The scoring carriage of a glass cutter needs its upright front member. Datum: the centre line of the rail on the beam's face, at the carriage's middle; x across, z up.

- Behind: two rail blocks at x ±40, each with four M5 threads, 6 deep, on 36 x 32. A horizontal top plate, held by M6 screws at x 0 and ±50, z 117.5. A hood bracket with M5 screws at x ±60, z 190.
- In front: two side cheeks, 10 thick, at x ±85, with M5 screws at z 55, 155 and 215. A valve block, M5 at x ±45, z 65. A circuit board on M3 posts at x ±40, z 180 and 230.

The tool pushes up with 250 N, 200 ahead of the blocks. Glass passes below, so stay above z -60. Keep it light: the carriage accelerates at 10 m/s². 60 a year.

Blocks, top plate and cheeks are all squared up by this one member, so flatness counts for more than strength.

- I start from ground 6061 tooling plate, 16 thick, whose faces are already flat. The outline and holes are milled, and the threads are tapped in a jig.
- It is 180 wide, which reaches the outer faces of both cheeks, and 345 high, from z -40 to 305.
- The tool's moment is 250 N x 0.2 m = 50 N m. Across a row of four counterbores 142 x 16² / 6 = 6060 mm³ remain, which gives 8 MPa.
- The eight block screws sit in counterbores 5 deep. That leaves 11 under the head, so an M5 x 16 screw enters the block by 5 of its 6 mm.
- Cheeks and top plate get clearance holes, because their screws go into the edges of those parts. Valve block, board posts and hood bracket get threads in the plate itself.

The part in CadQuery (millimetres):

```python
"""Carriage apron. The carriage's front plate, seen from the front.

X runs across from the middle. Y runs up from the lower edge, which lies 40 below the rail's centre line.
The back is z = 0, and Z points forward.
"""

import cadquery as cq


def both(half, centre=0):
    return centre - half, centre + half


def span(ends):
    return ends[1] - ends[0]


def row(count, pitch, centre=0):
    return [centre + pitch * (k - (count - 1) / 2) for k in range(count)]


def grid(xs, ys):
    return [(x, y) for x in xs for y in ys]


def shifted(points, dx=0, dy=0):
    return [(p[0] + dx, p[1] + dy) for p in points]


CLEAR = {3: 3.4, 4: 4.5, 5: 5.5, 6: 6.6, 8: 9, 10: 11, 12: 13.5, 16: 17.5, 20: 21}
SEAT_T = 9.5
BLOCK = (77.5, 44, 30, 36, 32)
BLOCK_HOLES = grid(row(2, BLOCK[3]), row(2, BLOCK[4]))
BEAM = (240, 120, 4)
BEAM_Z = 935
BEAM_TOP = BEAM_Z + BEAM[1]
Y_BLOCKS = both(40)
FACE_RAIL_Z = 985
CARRIAGE_Y = 90
CARRIAGE_T = 16
SADDLE_Z = BEAM_TOP + SEAT_T + BLOCK[2]
APRON_ZS = (945, 1290)
APRON_SCREWS = row(3, 50)
CHEEK_T = 10
CHEEK_SCREW_ZS = (1040, 1140, 1200)
CHEEK_Y = CARRIAGE_Y - CHEEK_T
BLOCK_SINK = (9.5, 5)
VALVE_Z, HEAD_VALVE_HOLES = 1050, grid(both(45), [0])
PCB_Z = 1190
PCB_HOLES = grid(both(40), both(25))
HOOD_Z = 1160
HOOD_SCREWS = grid(both(50, 220), [15])  # in the hood's sides; the bracket's screws lie at the same height
YOKE_SCREWS = both(60)
YOKE_Z = HOOD_Z + HOOD_SCREWS[0][1]

low = APRON_ZS[0]
apron = (
    cq.Workplane("XY")
    .box(2 * CARRIAGE_Y, span(APRON_ZS), CARRIAGE_T, centered=(True, False, False))
    .edges("|Z")
    .fillet(3)
    .faces(">Z")
    .workplane(origin=(0, 0, CARRIAGE_T))
    .pushPoints([p for y in Y_BLOCKS for p in shifted(BLOCK_HOLES, y, FACE_RAIL_Z - low)])
    .cboreHole(CLEAR[5], BLOCK_SINK[0], BLOCK_SINK[1])
    .pushPoints(grid(APRON_SCREWS, [SADDLE_Z + CARRIAGE_T / 2 - low]))
    .hole(CLEAR[6])
    .pushPoints(grid(both(CHEEK_Y + CHEEK_T / 2), [z - low for z in CHEEK_SCREW_ZS]))
    .hole(CLEAR[5])
    .pushPoints(shifted(HEAD_VALVE_HOLES, 0, VALVE_Z - low))
    .hole(5)
    .pushPoints(shifted(PCB_HOLES, 0, PCB_Z - low))
    .hole(3)
    .pushPoints(grid(YOKE_SCREWS, [YOKE_Z - low]))
    .hole(5)
)

result = apron
```
